A lift hub holds a heater's stem by a shoulder, and two of these parts together form it. The stem has a groove 6.6 mm wide with a 48 mm floor between 51.7 mm shoulders; the hub's recess takes a ring 60 mm across and 6.5 mm thick, with nothing standing out. Air pressure loads each half with 108 N along the stem's axis. The pair sits in vacuum at 0.01 mbar, so no gas may stay trapped, and must come off with hand tools when worn. That makes 400 a year.

Both halves are alike, so one milling program in 6061 makes the pair. Each has a clearance hole at one end and an M2.5 thread at the other, and two M2.5 × 8 screws draw them together. A 0.8 mm gap stays between them, so they tighten on the groove's 48 mm floor before they meet.

The groove's side carries the load: 108 N over about 145 mm² is 0.7 MPa, and the screws only hold the halves in place. Each screw head lies in a 5 mm notch that is open outward, inside the 60 mm circle. The screw engages 5.1 mm of thread. A 1 mm vent meets the end of the blind hole, so that it pumps down. The outer edges are chamfered by 0.3 mm.

The model, in FreeCAD:

```python
"""Collar half."""

import FreeCAD as App
import Part
from FreeCAD import Vector

COLLAR_D = 60
COLLAR_W = 6.5
COLLAR_EDGE = 0.3
SLIT = 0.8
COLLAR_BORE = 48
SCREW_D = 2.5
SCREW_CLEAR = 2.7
SCREW_SEAT = 2.5
SCREW_POCKET = 5
SCREW_CORE, SCREW_TAPPED, SCREW_DRILLED = 2.05, 6.2, 7.5
VENT_D, VENT_Y = 1, 7.6  # lets the blind thread pump down
SCREW_R = (COLLAR_D + COLLAR_BORE) / 4

Y = Vector(0, 1, 0)

half = Part.makeCylinder(COLLAR_D / 2, COLLAR_W, Vector(0, 0, -COLLAR_W / 2))
half = half.makeChamfer(COLLAR_EDGE, [e for e in half.Edges if isinstance(e.Curve, Part.Circle)])
half = half.cut(Part.makeCylinder(COLLAR_BORE / 2, 2 * COLLAR_W, Vector(0, 0, -COLLAR_W)))
half = half.common(
    Part.makeBox(2 * COLLAR_D, COLLAR_D, 2 * COLLAR_W, Vector(-COLLAR_D, SLIT / 2, -COLLAR_W))
)

# The screw's head lies in a notch that is open outward.
r = SCREW_POCKET / 2
top = Vector(SCREW_R, SCREW_SEAT, r)
bottom = Vector(SCREW_R, SCREW_SEAT, -r)
top_out = top + Vector(SCREW_POCKET, 0, 0)
bottom_out = bottom + Vector(SCREW_POCKET, 0, 0)
notch = Part.Wire([
    Part.Arc(top, Vector(SCREW_R - r, SCREW_SEAT, 0), bottom).toShape(),
    Part.makeLine(bottom, bottom_out),
    Part.makeLine(bottom_out, top_out),
    Part.makeLine(top_out, top),
])
half = half.cut(Part.Face(notch).extrude(Y * (COLLAR_D / 2)))
half = half.cut(Part.makeCylinder(SCREW_CLEAR / 2, SCREW_SEAT, Vector(SCREW_R, 0, 0), Y))

thread_start = Vector(-SCREW_R, SLIT / 2, 0)
half = half.cut(Part.makeCylinder(SCREW_CORE / 2, SCREW_DRILLED, thread_start, Y))
half = half.cut(Part.makeCylinder(SCREW_D / 2, SCREW_TAPPED, thread_start, Y))
half = half.cut(Part.makeCylinder(VENT_D / 2, COLLAR_W, Vector(-SCREW_R, VENT_Y, 0)))

result = half
Part.show(result)
```
